Needed: the surrounding wall of a control console on the front of an arcade machine, 500 a year. Players lean on it and brush past it.

Datum: middle of the console's back, at its lower edge.

- Controls: a push button with an 86 mm rim at (-116, -85), and a joystick at (105, -82) with a base 60 × 95 mm. They hang up to 58 mm below the console's top, at 90 mm.
- Inside, a welded frame plate lies at 83 to 85 mm and carries a 2 mm control plate; three M5 bolts, at x = 0 and ±120, 72 mm up, hold its rear flange to the cabinet. A welded floor closes the bottom. A 3 mm cover plate lies on the wall.
- Two M5 bolts from the cabinet, at x = ±174, 17 mm up.
- Light strips 6 mm thick run round the outside at top and bottom. Their leads enter on the right through 5 mm bushes, 40 mm from the back, at 6 and 79.8 mm.
- Room: x = ±197, strips included; on the right a door that opens outward begins there.
- Load: 300 N down at the outer edge.

One strip of 1 mm DC01, 87 mm high, goes round three sides, so no seam shows where hands and light strips run. It is laser cut, folded and welded to floor and frame before coating.

It is 374 mm wide and 166 mm deep. That leaves 28 mm beside the button's rim, and with the strips it stays 4 mm inside the room allowed. The front corners have a 35 mm outside radius: the light strips can follow it, and no sharp corner meets a player. They need a large-radius punch.

Lips 24 mm wide turn in at the back, lie flat on the cabinet and hold the clinch nuts for the two bolts. The side walls act as brackets: 300 N × 166 mm on two webs 87 mm high gives 50 N m / 2,520 mm³ = 20 MPa.

The part in build123d (millimetres):

```python
"""Console wall. Heights count from the floor under the machine; the brief's datum lies at z = 665."""

from build123d import *

skin = 1
clinch_hole = {3: 4.2, 4: 5.4, 5: 6.4, 6: 8.7}
bush_hole = 5
console_half = 187
console_reach = 166
console_r = 35
console_low, console_top, top_t, console_lip = 665, 755, 3, 24
control_z = console_top - top_t                     # upper face of the control plate
lip_bolts = [(-174, 682), (174, 682)]
console_light_wires = [(-40, 671), (-40, 744.8)]
AXES = {"x": Vector(1, 0, 0), "y": Vector(0, 1, 0), "z": Vector(0, 0, 1)}


def across(axis, at):
    """The sketch plane across an axis: (y, z) across x, (x, z) across y, (x, y) across z."""
    return {"x": Plane.YZ.offset(at), "y": Plane.XZ.offset(-at), "z": Plane.XY.offset(at)}[axis]


def bosses(axis, start, end, d, points=((0, 0),), mode=Mode.ADD):
    with BuildSketch(across(axis, start)) as circles:
        with Locations(*points):
            Circle(d / 2)
    extrude(circles.sketch, amount=end - start, dir=AXES[axis], mode=mode)


def holes(axis, start, end, d, points=((0, 0),)):
    bosses(axis, start, end, d, points, Mode.SUBTRACT)


def fold(axis, start, end, points, t, radii=None):
    """Sheet that runs along an axis. Its section lies to the left of the points; bends have an inside radius of t, or of radii."""
    path = [Vector(*p) for p in points]
    ways = [(b - a).normalized() for a, b in zip(path, path[1:])]
    left = [Vector(-w.Y, w.X) for w in ways]
    other = [p + (a + b) * (t / (1 + a.dot(b))) for p, a, b in zip(path, left[:1] + left, left + left[-1:])]
    with BuildSketch(across(axis, start)) as section:
        Polygon(*other[::-1], *path, align=None)
        for k, r in enumerate(radii or [t] * (len(path) - 2), 1):
            outer, inner = (path[k], other[k]) if ways[k - 1].cross(ways[k]).Z > 0 else (other[k], path[k])
            fillet(section.vertices().sort_by_distance(inner)[0], r)
            fillet(section.vertices().sort_by_distance(outer)[0], r + t)
    extrude(section.sketch, amount=end - start, dir=AXES[axis])


w, lip, r = console_half, console_half - console_lip, console_r - skin
with BuildPart() as wall:
    fold("z", console_low, control_z, [(-lip, 0), (-w, 0), (-w, -console_reach), (w, -console_reach), (w, 0), (lip, 0)], skin, [skin, r, r, skin])
    holes("y", -skin, 0, clinch_hole[5], lip_bolts)
    holes("x", w - skin, w, bush_hole, console_light_wires)

result = wall.part
```
